This panel closes the back of a bench electroporator and carries its connections. Heights count from the bench; x counts from the middle, positive to the right seen from the front.

- Chassis: flat flanges with M4 threads at x = -250, 0, 250, heights 98 and 592. Its walls end at x = ±300.
- Covers: inner faces at x = ±313, rolled in below with a 40 mm radius down to height 71. The top cover starts at 612.
- Fan, 120 mm: centre (0, 470), M4 screws on a 105 mm square. It blows outward.
- Computer: centre (-150, 230), M3 threads at ±68, ±16. Its sockets fill 99 x 13 mm.
- Mains inlet: centre (200, 230), M3 threads at ±20. Its 28 x 59 mm nose comes through from inside.

Plugs go in with up to 40 N. Fingers must stay out of the fan, and the panel needs its own earth point. It gets wiped with ethanol. 300 a year.

All threads lie in one plane on the chassis, so the panel can stay a flat sheet: 2 mm steel DC01, laser-cut and powder-coated, with no tool to pay for.

It measures 614 x 535 mm. That overlaps the chassis walls by 7 mm a side and leaves 6 mm to the side covers. The lower corners have a 30 mm radius, because square ones would run into the covers where these roll under.

The fan blows through 22 slots of 5 x 44 mm. They open about 4,700 mm², while 5 mm is too narrow for a finger.

One window of 112 x 28 mm serves all the computer's sockets and leaves room for the plugs' shells. The inlet's window is 29 x 60 mm, 1 mm larger than its nose.

A 5.4 mm hole at (150, 210) takes a press-in M4 nut for the earth wire, close to the inlet. Paint could otherwise insulate the panel from the chassis.

The model, in build123d:

```python
"""Rear panel, laid flat: x as in the brief, y is the height from the bench. The inner face, against the chassis, is at z = 0 and the outer face at z = -2."""

from math import radians, sin, tan
from build123d import *

PANEL_IN = 313
T = 2
PAN_Z = 74
ROOF_Z = 606
COMPUTER = (-150, 230)
INLET = (200, 230)
REAR_FAN = (0, 470)
REAR_EARTH = (150, 210)
CLINCH = 5.4
Z = Vector(0, 0, 1)
CUT = Mode.SUBTRACT
SIDES = (-1, 1)


def grid(dx, dy, about=(0, 0)):
    return sorted({(about[0] + i * dx, about[1] + j * dy) for i in SIDES for j in SIDES})


REAR_HOLES = [(x, z) for x in (-250, 0, 250) for z in (98, 592)]
COMPUTER_HOLES, INLET_HOLES, REAR_FAN_HOLES = grid(68, 16), grid(20, 0), grid(52.5, 52.5)


def path(points, radii, close=False):
    """Straight runs with a bend of the given radius at each corner."""
    edges, ends = [], []
    for k, (p, r) in enumerate(zip(points, radii)):
        a, b = (points[k - 1] - p).normalized(), (points[(k + 1) % len(points)] - p).normalized()
        if r <= 0 or not close and k in (0, len(points) - 1):
            ends.append((p, p))
            continue
        half = radians(a.get_angle(b)) / 2
        ends.append((p + a * (r / tan(half)), p + b * (r / tan(half))))
        edges.append(Edge.make_three_point_arc(ends[-1][0], p + (a + b).normalized() * (r / sin(half) - r), ends[-1][1]))
    runs = zip(ends, ends[1:] + ends[:1] * close)
    return Wire(edges + [Edge.make_line(a[1], b[0]) for a, b in runs if (a[1] - b[0]).length > 1e-6])


def outline(corners, inset=0):
    """A face from corners (u, v) or (u, v, radius), drawn in by inset."""
    if sum(a[0] * b[1] - a[1] * b[0] for a, b in zip(corners, corners[1:] + corners[:1])) < 0:
        corners = corners[::-1]
    given, points, radii = [Vector(c[0], c[1]) for c in corners], [], []
    for k, (p, c) in enumerate(zip(given, corners)):
        a, b = (p - given[k - 1]).normalized(), (given[(k + 1) % len(given)] - p).normalized()
        points.append(p + Z.cross(a + b) * (inset / (1 + a.dot(b))))
        radii.append(c[2] - inset * (1 if a.cross(b).Z > 0 else -1) if c[2:] else 0)
    return Face(path(points, radii, close=True))


def span(u0, u1, v0, v1, r=0):
    return [(u, v, r) if r else (u, v) for u, v in ((u0, v0), (u1, v0), (u1, v1), (u0, v1))]


def rect(w, h, r=0, about=(0, 0)):
    return span(about[0] - w / 2, about[0] + w / 2, about[1] - h / 2, about[1] + h / 2, r)


def both_sides(half):
    return half + [(-c[0], *c[1:]) for c in half[::-1]]


def prism(corners, start, end, plane=Plane.XY, mode=Mode.ADD, inset=0, taper=0):
    face = plane.offset(start).location * outline(corners, inset)
    extrude(face, abs(end - start), plane.z_dir * (1 if end > start else -1), taper=taper, mode=mode)


def rods(places, d, start, end, plane=Plane.XY, mode=Mode.ADD):
    add([Solid.make_cylinder(d / 2, abs(end - start), Plane(plane.from_local_coords((u, v, min(start, end))), z_dir=plane.z_dir)) for u, v in places], mode=mode)


def holes(places, d, start, end, plane=Plane.XY):
    rods(places, d, start, end, plane, CUT)


def grille(place, start, end):
    with BuildSketch(Plane.XY.offset(start)) as vents:
        with Locations(place):
            with GridLocations(9, 48, 11, 2):
                SlotOverall(44, 5, rotation=90)
    extrude(vents.sketch, end - start, mode=CUT)


def shifted(places, by):
    return [(u + by[0], v + by[1]) for u, v in places]


with BuildPart() as p:
    prism(both_sides([(PANEL_IN - 6, ROOF_Z + 5, 3), (PANEL_IN - 6, PAN_Z + 2, 30)]), -T, 0)
    holes(REAR_HOLES + shifted(REAR_FAN_HOLES, REAR_FAN), 4.5, -T, 0)
    holes(shifted(COMPUTER_HOLES, COMPUTER) + shifted(INLET_HOLES, INLET), 3.4, -T, 0)
    holes([REAR_EARTH], CLINCH, -T, 0)
    prism(rect(112, 28, 2, COMPUTER), -T, 0, mode=CUT)
    prism(rect(29, 60, 2, INLET), -T, 0, mode=CUT)  # IEC 60320 C14 module
    grille(REAR_FAN, -T, 0)

result = p.part
```
